Wire wound round a stator's teeth must not touch the core at its ends. One insulator covers each end of the core. Heights are from the core's end face.

- Core: twelve teeth, 6 mm wide, with slots from 22.6 to 34 mm from the axis and 2.8 mm mouths; bore 42 mm; three 2.2 mm holes on a 72 mm circle at 0, 150 and 210 degrees, the first on a tooth.
- Slot liners, 0.25 mm thick, run 2 mm past the core.
- Coils of 1.1 mm wire pull tight over each tooth and must not slip inward or outward.
- Housing: 80 mm wide, 76.2 mm bore. A 2 mm pin stands in its underside, 12 mm right of the axis seen from the front, and ends 35 mm below the axis. The core, turned 18 degrees anticlockwise, slides in from the rear, so the pin's path runs past the front insulator's rim, at about 271 degrees on the core. The rear insulator stops 4 mm short of the pin.
- At the rear end, a 1.6 mm ring board rests 14 mm up, with three 3.3 mm notches in line with the holes. The same part must serve both ends.
- About 100 °C, with varnish baking.
- 2,000 a year.

Twelve saddles, a fence and pegs in one piece call for moulding. Glass-filled PA6 in a V0 grade is stiff when warm and resists flame. A two-plate mould does it, parted at the core's face, with 1 degree of draft on lugs and fence.

A 2 mm base follows the teeth and slots, set back 0.1 mm from the slot edges so that the liners pass. Over each tooth stands a rounded saddle, 5.25 mm high, so the wire bends round a curve and not over a steel edge. The saddles are hollow underneath, with 1.5 mm walls, to avoid thick plastic that sinks.

Lugs 8 mm high keep the coil out of the bore, and a 14 mm fence holds it from the housing. The fence's top carries the board, and three tabs, 3 mm wide, enter its notches. Pegs of 1.9 mm find the core's holes. Their uneven angles allow one position only, and mirror onto themselves, so one mould serves both ends. The notch in the rim clears the pin at the front; at the rear it lies on the opposite side, unused.

CAD program (build123d, mm):

```python
"""End insulator. Stands on the stack at z = 0: a round saddle over each tooth between a lug and the fence, whose tabs hold the connection board"""

from math import cos, radians, sin, tan
from build123d import *

HOUSING_W = 80
SLOTS = 12
STATOR_ANGLE = 18
DOWEL_X = 12
DOWEL_D = 2
DOWEL_L = 5
NOTCH_PLAY = 0.2
STATOR_BORE_D, TOOTH_W, MOUTH_W = 42, 6, 2.8
SLOT_FROM, SLOT_TO, SLOT_R, TIP_R = 22.6, 34, 0.8, 0.3
PEG_PCD = 72
PEG_D = 1.9
PEG_L = 1.5
PEG_ANGLES = (0, 150, 210)  # uneven, so that insulators and connection board go on one way only
LINER_T = 0.25
INSULATOR_OD, INSULATOR_ID, INSULATOR_T, INSULATOR_PLAY, DRAFT = 75, 42.4, 2, 0.1, 1
FENCE_ID, FENCE_T, FENCE_H, LUG_T, LUG_H, SADDLE_WALL = 69.2, 1.5, 14, 1.3, 8, 1.5
TAB_W = 3
TAB_H = 2
HALF_SLOT = 180 / SLOTS
DOWN = (Align.CENTER, Align.CENTER, Align.MAX)
FROM_AXIS = (Align.MIN, Align.CENTER)


def polar(r, angle):
    return r * cos(radians(angle)), r * sin(radians(angle))


PEGS = [polar(PEG_PCD / 2, a) for a in PEG_ANGLES]


def half_section(points):
    """A closed outline of (diameter, z), to revolve about z."""
    with BuildSketch(Plane.XZ) as section:
        with BuildLine():
            Polyline([(d / 2, z) for d, z in points], close=True)
        make_face()
    return section.sketch


def annulus(outside, inside, z=0):
    with BuildSketch(Plane.XY.offset(z)) as ring:
        Circle(outside / 2)
        Circle(inside / 2, mode=Mode.SUBTRACT)
    return ring.sketch


def slot_half_width(s, inset=0):
    """Half the width of a stator slot at s from the axis."""
    return s * tan(radians(HALF_SLOT)) - (TOOTH_W / 2 + inset) / cos(radians(HALF_SLOT))


def slot(inset=0):
    """A stator slot along x with its mouth."""
    near, far = SLOT_FROM, SLOT_TO - inset
    with BuildSketch() as outline:
        Polygon((near, -slot_half_width(near, inset)), (far, -slot_half_width(far, inset)),
                (far, slot_half_width(far, inset)), (near, slot_half_width(near, inset)), align=None)
        fillet(outline.vertices().group_by(Axis.X)[-1], SLOT_R - inset)
        fillet(outline.vertices().group_by(Axis.X)[0], TIP_R)
        with Locations((STATOR_BORE_D / 2, 0)):
            Rectangle(2 * (SLOT_FROM + 1) - STATOR_BORE_D, MOUTH_W)
    return outline.sketch


def dowel_notch(play):
    """In the stator's coordinates: the way that the housing's pin takes along the stack."""
    with BuildSketch() as notch:
        with Locations(Rot(0, 0, -STATOR_ANGLE) * Pos(DOWEL_X, -HOUSING_W / 2)):
            RectangleRounded(DOWEL_D + play, 2 * DOWEL_L + play, TIP_R)
    return notch.sketch


def tab_sectors(inside, width):
    """Three strips that run outward from that diameter, in line with the pegs."""
    with BuildSketch() as strips:
        with Locations(*[Rot(0, 0, a) * Pos(inside / 2, 0) for a in PEG_ANGLES]):
            Rectangle(2 * width, width, align=FROM_AXIS)
    return strips.sketch


lug_r, fence_r, saddle_r = INSULATOR_ID / 2 + LUG_T, FENCE_ID / 2, TOOTH_W / 2 - INSULATOR_PLAY
crown = INSULATOR_T + TOOTH_W / 2 + LINER_T
lean = 2 * (FENCE_H - INSULATOR_T) * tan(radians(DRAFT))
with BuildPart() as saddle:
    with BuildSketch(Plane.YZ.offset(lug_r - LUG_T / 2)):
        SlotOverall(2 * crown, 2 * saddle_r, rotation=90)
        with Locations((0, INSULATOR_T)):
            Rectangle(TOOTH_W, 2 * crown, align=(Align.CENTER, Align.MAX), mode=Mode.SUBTRACT)
    extrude(amount=fence_r + FENCE_T / 2 - lug_r)
with BuildPart() as hollow:
    with BuildSketch(Plane.YZ.offset(lug_r + SADDLE_WALL / 2)):
        SlotOverall(2 * (crown - SADDLE_WALL), 2 * (saddle_r - SADDLE_WALL), rotation=90)
    extrude(amount=fence_r - lug_r - SADDLE_WALL)
with BuildPart() as insulator:
    with BuildSketch():
        add(annulus(INSULATOR_OD, INSULATOR_ID))
        with PolarLocations(0, SLOTS, HALF_SLOT):
            add(slot(-INSULATOR_PLAY), mode=Mode.SUBTRACT)
        add(dowel_notch(3 * NOTCH_PLAY), mode=Mode.SUBTRACT)
    extrude(amount=INSULATOR_T)
    with BuildSketch(Plane.XY.offset(INSULATOR_T)):
        add(annulus(2 * lug_r, INSULATOR_ID))
        with PolarLocations(0, SLOTS, HALF_SLOT):
            Rectangle(fence_r, MOUTH_W, align=FROM_AXIS, mode=Mode.SUBTRACT)
    extrude(amount=LUG_H - INSULATOR_T, taper=DRAFT)
    revolve(half_section([(FENCE_ID, INSULATOR_T), (FENCE_ID + 2 * FENCE_T, INSULATOR_T),
                          (FENCE_ID + 2 * FENCE_T - lean, FENCE_H), (FENCE_ID + lean, FENCE_H)]), Axis.Z)
    with BuildSketch(Plane.XY.offset(FENCE_H)):
        add(annulus(FENCE_ID + 2 * FENCE_T - lean, FENCE_ID + lean))
        add(tab_sectors(FENCE_ID, TAB_W), mode=Mode.INTERSECT)
    extrude(amount=TAB_H)
    with PolarLocations(0, SLOTS):
        add(saddle.part)
        add(hollow.part, mode=Mode.SUBTRACT)
    with Locations(*PEGS):
        Cylinder(PEG_D / 2, PEG_L, align=DOWN)

result = insulator.part
```
